The bottom of a toy robot's cube head carries its hips, and mouth lights must shine through its front. Datum: middle of the underside; y rearward, z up, in mm.
- Hood and face stand on it at z 16.5: 63.5 square, corners 11.5, walls 2. Their snap pockets, 5 wide from z 19.15, are at x ±16 front and rear, y ±13 at the sides. Face notches: x ±6, 4.2 wide.
- Hip servos, axes x ±16, y 2: collar 11.6, with a 5.6 bump 6.6 forward, down to z 0. Lugs rest at z 8.3; 1.7 screws at y −17.2 and 10.6. Torque 0.10 N m.
- Chassis: 2 mm screws at (±25.5, ±18), its feet end at z 11.5, with sockets 4.7 wide and 1 deep.
- Rear board: underside z 10.5, 2 mm screws (±17, 23.4). Micro-USB 7.5 × 2.6 at z 12.8; switch lever 3 × 3, travel 3, at y 21.4.
- Ankle leads, 2.5 wide, swing ±30° at radius 13.5 behind each hip.
- 60,000 yearly.

Light has to pass the wall, and the snap tabs, too short to bend, have to stand firm without cracking while the walls of hood and face bow aside over them, so I choose white polycarbonate, moulded as a 2 mm tray with 1° of draft. Four slides free the barbs, and the rear one also forms the 8.2 × 3.4 mm USB port.

Each servo collar passes a keyhole with 0.13 mm a side at its tightest. The lugs lie on bosses with cross ribs. Their screws are 27.8 mm apart, so 0.10 N m loads each with only 100/27.8 = 3.6 N sideways. Four posts for the chassis enter its sockets by 1 mm, which locates it before the screws go in.

The leads need slots that follow the leg: arcs of 64°, 4 mm wide, with edges rounded 0.6 mm so the wires don't chafe.

Eight tabs rise 4.5 mm above the rim. Six have 0.55 mm barbs that hold. The two at the sides' rear have 0.25 mm and only steady the hood. Two small lugs on the front rim place the face.

CAD program (FreeCAD, mm):

```python
"""Base."""

import math
import FreeCAD as App
import Part
from FreeCAD import Vector

SIDES = (-1, 1)  # the robot's right and left
DRAFT = 0.5  # ribs, bosses and pockets
SKIN_DRAFT = 1
RIB = 1.2
PLAY = 0.1  # a side, between mouldings
LEAD_IN = 0.3
BOARD_T = 1
BOSS_D = 4.4
PILOT_D = 1.6
SMALL_BOSS_D, SMALL_PILOT = 3.8, 1.35  # 1.7 mm thread-forming screws
HIP_X, HIP_Y = 16, 2  # hip axes from the middle of the head
HIP_RANGE = 30
SERVO_L, SERVO_W, SERVO_AXIS = 22.8, 12.2, 6.1  # case; output from its nearer end
SERVO_UP = 6.8
SERVO_LUG_T = 2.5
SERVO_PITCH = 27.8
SERVO_COLLAR_D, SERVO_COLLAR_H, SERVO_BUMP_D, SERVO_BUMP_X = 11.6, 4, 5.6, 6.6
SERVO_MID = SERVO_AXIS - SERVO_L / 2
SERVO_TOP = SERVO_UP + SERVO_COLLAR_H
HEAD_W = 63.5
BAND = 16.5
WALL = 2
CORNER_R = 11.5
BOTTOM_R = 9
INSIDE = HEAD_W / 2 - WALL
TAB_W, TAB_H, TAB_X, TAB_Y = 4.6, 4.5, 16, 13  # snap tabs of the base; the walls that they catch bow aside
BARB = 0.55
BARB_Z = BAND + 2.8
DETENT = 0.25  # the two rear side tabs only steady the hood: their pockets strip off the core
LUG_X, LUG_W, LUG_H = 6, 4, 1  # locating lugs on the front rim
LEAD_R, LEAD_SLOT_W, LEAD_SLOT_ARC, LEAD_EDGE_R = 13.5, 4, 2 * HIP_RANGE + 4, 0.6  # an ankle's lead swings about the hip, clear of the slot's rounded edges
PORT, SWITCH_SLOT = (8.2, 3.4), (7, 4.8)  # micro-USB B opening; slot for the slider
FOOTING_X = 25.5
FOOTING_Y = 18
FOOTING_ZS = (11.5, 21)
SPIGOT = 1  # the base's posts enter the chassis' footings
FOOTINGS = [(s * FOOTING_X, t * FOOTING_Y) for s in SIDES for t in SIDES]
POWER_Z = 10.5
POWER_SCREWS = [(s * 17, 23.4) for s in SIDES]
SWITCH_Y = 21.4
USB = (7.5, 5.6, 2.6)


def about(middle, size):
    return middle - size / 2, middle + size / 2


def area(us, vs, z, r=0):
    """The outline of a rectangle between two x and two y; r rounds its corners."""
    (x0, x1), (y0, y1) = us, vs
    if not r:
        return Part.makePolygon([Vector(x0, y0, z), Vector(x1, y0, z), Vector(x1, y1, z), Vector(x0, y1, z), Vector(x0, y0, z)])
    centres = [(x1 - r, y1 - r), (x0 + r, y1 - r), (x0 + r, y0 + r), (x1 - r, y0 + r)]
    arcs = [Part.makeCircle(r, Vector(x, y, z), Vector(0, 0, 1), 90 * i, 90 * i + 90) for i, (x, y) in enumerate(centres)]
    edges = []
    for arc, following in zip(arcs, arcs[1:] + arcs[:1]):
        edges += [arc, Part.makeLine(arc.Vertexes[-1].Point, following.Vertexes[0].Point)]
    return Part.Wire(edges)


def block(us, vs, z, height, taper=DRAFT, r=0):
    """A drafted block that narrows from z; a negative height goes down."""
    d = abs(height) * math.tan(math.radians(taper))
    far = area((us[0] + d, us[1] - d), (vs[0] + d, vs[1] - d), z + height, r - d if r else 0)
    return Part.makeLoft([area(us, vs, z, r), far], True, True)


def discs(d, places, z, height, taper=DRAFT):
    """Drafted pegs that narrow from z; a negative height goes down."""
    h = abs(height)
    far_r = d / 2 - h * math.tan(math.radians(taper))
    axis = Vector(0, 0, 1 if height > 0 else -1)
    return [Part.makeCone(d / 2, far_r, h, Vector(x, y, z), axis) for x, y in places]


def pilots(places, z, depth, d=PILOT_D):
    """Holes for thread-forming screws, with their lead-in."""
    return discs(d, places, z, -depth) + discs(d + 2 * LEAD_IN, places, z, -1.5 * LEAD_IN, 45)


def bowl(inset):
    """The head below the seam, as a solid, inset from its skin."""
    span = about(0, HEAD_W - 2 * inset)
    body = block(span, span, BAND, inset - BAND, SKIN_DRAFT, CORNER_R - inset)
    return body.makeFillet(BOTTOM_R - inset, [e for e in body.Edges if e.CenterOfMass.z < inset + 0.001])


FACE_TABS = [(180, s * TAB_X, BARB) for s in SIDES]
REAR_TABS = [(0, s * TAB_X, BARB) for s in SIDES]
SIDE_TABS = [(s * 90 % 360, -s * TAB_Y, BARB) for s in SIDES]
DETENT_TABS = [(s * 90 % 360, s * TAB_Y, DETENT) for s in SIDES]
TABS = FACE_TABS + REAR_TABS + SIDE_TABS + DETENT_TABS


def tab(turn, x, barb):
    """A rib up the base's wall that ends above the rim in a barb."""
    outer, top = INSIDE - PLAY, BAND + TAB_H
    rib = block(about(x, TAB_W + 0.3), (outer - RIB - 0.1, INSIDE + 1), 1, top - 1)
    rib = rib.common(bowl(WALL / 2))
    points = [(outer - RIB + 0.05, BAND), (outer, BAND), (outer, BARB_Z), (outer + barb, BARB_Z), (outer + barb, BARB_Z + 0.4),
              (outer - 0.2, top), (outer - RIB + 0.1, top)]
    profile = Part.makePolygon([Vector(x - TAB_W / 2, y, z) for y, z in points + points[:1]])
    snap = rib.fuse(Part.Face(profile).extrude(Vector(TAB_W, 0, 0))).removeSplitter()
    return snap.rotated(Vector(0, 0, 0), Vector(0, 0, 1), turn)


def lead_slot(x):
    """The slot about the hip at x."""
    inner, outer = about(LEAD_R, LEAD_SLOT_W)
    a = math.radians(LEAD_SLOT_ARC / 2)

    def at(r, angle):
        return Vector(x + r * math.sin(angle), HIP_Y + r * math.cos(angle), 0)

    right = at(LEAD_R, a) + Vector(math.cos(a), -math.sin(a), 0) * (LEAD_SLOT_W / 2)
    left = at(LEAD_R, -a) + Vector(-math.cos(a), -math.sin(a), 0) * (LEAD_SLOT_W / 2)
    arcs = [
        Part.Arc(at(outer, -a), at(outer, 0), at(outer, a)),
        Part.Arc(at(outer, a), right, at(inner, a)),
        Part.Arc(at(inner, a), at(inner, 0), at(inner, -a)),
        Part.Arc(at(inner, -a), left, at(outer, -a)),
    ]
    return Part.Face(Part.Wire([arc.toShape() for arc in arcs])).extrude(Vector(0, 0, 2 * WALL))


USB_Z = POWER_Z + BOARD_T + USB[2] / 2
LUG_Z, LUG_SCREW_L = SERVO_TOP - SERVO_LUG_T, 7
LUG_SCREWS = [(s * HIP_X, HIP_Y + SERVO_MID + t * SERVO_PITCH / 2) for s in SIDES for t in SIDES]  # through the hip servos' lugs

base = bowl(0).cut(bowl(WALL))
base = base.cut([lead_slot(side * HIP_X) for side in SIDES])
# the slots' rims, inside and outside
rims = [e for e in base.Edges
        if e.BoundBox.YMin > HIP_Y and e.BoundBox.YMax < HIP_Y + LEAD_R + LEAD_SLOT_W / 2 + 1
        and not isinstance(e.Curve, (Part.Line, Part.LineSegment))]
base = base.makeFillet(LEAD_EDGE_R, rims)

added = [tab(*place) for place in TABS]
removed = []
for side in SIDES:
    x = side * HIP_X
    added.append(Part.makeBox(LUG_W, WALL / 2 - PLAY / 2, LUG_H, Vector(side * LUG_X - LUG_W / 2, -INSIDE - WALL / 2 + PLAY / 2, BAND)))
    keyhole = [(SERVO_COLLAR_D, HIP_Y), (SERVO_BUMP_D, HIP_Y - SERVO_BUMP_X)]
    for d, y in keyhole:
        removed += discs(d + 4 * PLAY, [(x, y)], WALL, -WALL, 2)
    removed += discs(SERVO_COLLAR_D + 4 * PLAY + 2 * LEAD_IN, [(x, HIP_Y)], WALL, -2 * LEAD_IN, 45)
for x, y in LUG_SCREWS:  # each lug lies on a boss and its rib
    added.append(block(about(x, SERVO_W - 3), about(y, RIB), WALL, LUG_Z - WALL))
added += discs(SMALL_BOSS_D, LUG_SCREWS, WALL, LUG_Z - WALL)
removed += pilots(LUG_SCREWS, LUG_Z, LUG_SCREW_L - SERVO_LUG_T + 1, SMALL_PILOT + PLAY)
for places, top, d in ((FOOTINGS, FOOTING_ZS[0] + SPIGOT, BOSS_D + 0.2), (POWER_SCREWS, POWER_Z, BOSS_D)):
    added += discs(d, places, WALL, top - WALL)
    removed += pilots(places, top, top - 2 * WALL)
switch = Part.Face(area(about(0, SWITCH_SLOT[0]), about(SWITCH_Y, SWITCH_SLOT[1]), 0, 0.5))
removed.append(switch.extrude(Vector(0, 0, WALL + 1)))
port = Part.Face(area(about(0, PORT[0]), about(USB_Z, PORT[1]), -HEAD_W / 2, 1.2)).extrude(Vector(0, 0, WALL + 0.5))
removed.append(port.rotated(Vector(0, 0, 0), Vector(1, 0, 0), 90))

base = base.multiFuse(added).removeSplitter()
base = base.cut(removed).removeSplitter()

result = base
Part.show(result)
```
